We need the loose piece that lets a robot's waist turn more than a full turn before it stops. It slides in an arc groove in the base: mean radius 73 mm about the waist axis, 22 wide, 17 deep.

Heights from the groove's floor: a lug on the turning shoulder reaches down to 17.6, and the shoulder's underside is at 25.6. The lug is centred on the same radius, is 21 wide and spans 22°. At waist zero it stands opposite your piece.

A polyurethane buffer, 21 wide and 16.5 high, is bonded to each end of the piece. The buffers let it travel 85.4° either way. The waist must stop at 241.4° either way. A crash pushes with 10 kN. The place is dry and lightly greased. We build 1,000 a year.

The stop angle sets the length. The lug meets the piece after 180° − 11° − h, and the piece then travels 85.4°. For 241.4° in all, h is 13°, so the dog is a 26° sector, about 33 mm long at mid radius. Its radial ends meet the lug flat and give the buffers a flat bond.

It is 21 mm wide, which leaves 0.5 a side in the groove and matches the buffers. At 25 mm high it overlaps the lug by 7.4 and stays 0.6 below the shoulder. The lug pushes above the buffers and tries to tip the dog; that small gap stops it from climbing out.

Pressure on the lug's face is 10,000 / (21 × 7.4) = 64 MPa, so mild steel S235 is enough. The dog is milled all round from a sawn block, turned over, faced to height and zinc plated against rust.

CAD program (OpenSCAD, mm):

```openscad
// J1 dog.

$fn = 360;

J1_TRACK = 73;
DOG = [13, 21, 25];  // half angle, width, thickness

module sector(radius, start, end, width, thickness) {
    rotate([0, 0, start])
        rotate_extrude(angle = end - start)
            translate([radius - width / 2, 0])
                square([width, thickness]);
}

module j1_dog() {
    half_angle = DOG[0];
    width = DOG[1];
    thickness = DOG[2];
    sector(J1_TRACK, -half_angle, half_angle, width, thickness);
}

j1_dog();
```
